On the motor's terminal block six M4 studs stand in two rows of three, 18 mm apart both along and across the rows. An electrician sets the supply voltage by joining studs: along one row for 400 V, straight across for 230 V. Design the piece that joins two neighbouring studs. Three go in each motor, so 60,000 a year.

It carries 1.1 A at most. It lies flat in a stack with 9 mm brass washers under a nut, and gets moved by hand now and then. Set across the rows, three lie side by side at 18 mm, and at least 6 mm of air must stay between them. No end may reach more than 7 mm past its stud. The box is sealed but can be damp.

Since the studs form a square grid, one straight link with two holes 18 mm apart serves both settings. Brass C260 conducts well, does not rust in damp air and suits the brass washers. It is pierced and blanked from strip in one stroke, which is the cheapest way to 60,000 a year.

The link is 27 mm long and 9 mm wide, as wide as the washers stacked with it. Side by side at 18 mm, that leaves 9 mm of air. The ends reach 4.5 mm past the studs and are rounded to 4 mm, so no sharp corner meets the fingers.

The holes are 4.3 mm, an easy fit over M4. Beside a hole the section is 4.7 x 0.76 mm, or 3.6 mm². At 1.1 A that is about 0.3 A/mm², so it stays cool, and the sheet is still stiff enough to handle.

CAD program (CadQuery, mm):

```python
"""Star link."""

import cadquery as cq


def both_sides(*places):
    return [(side * x, y) for x, y in places for side in (1, -1)]


STUD_PITCH = 18
LINK_GAUGE = 0.76

length, width, corner = STUD_PITCH + 9, 9, 4
thickness = LINK_GAUGE
d = 4.3
holes = both_sides((STUD_PITCH / 2, 0))

result = (
    cq.Workplane("XY")
    .rect(length, width)
    .extrude(thickness)
    .edges("|Z")
    .fillet(corner)
    .faces(">Z")
    .workplane(origin=(0, 0, thickness))
    .pushPoints(holes)
    .hole(d)
)
```
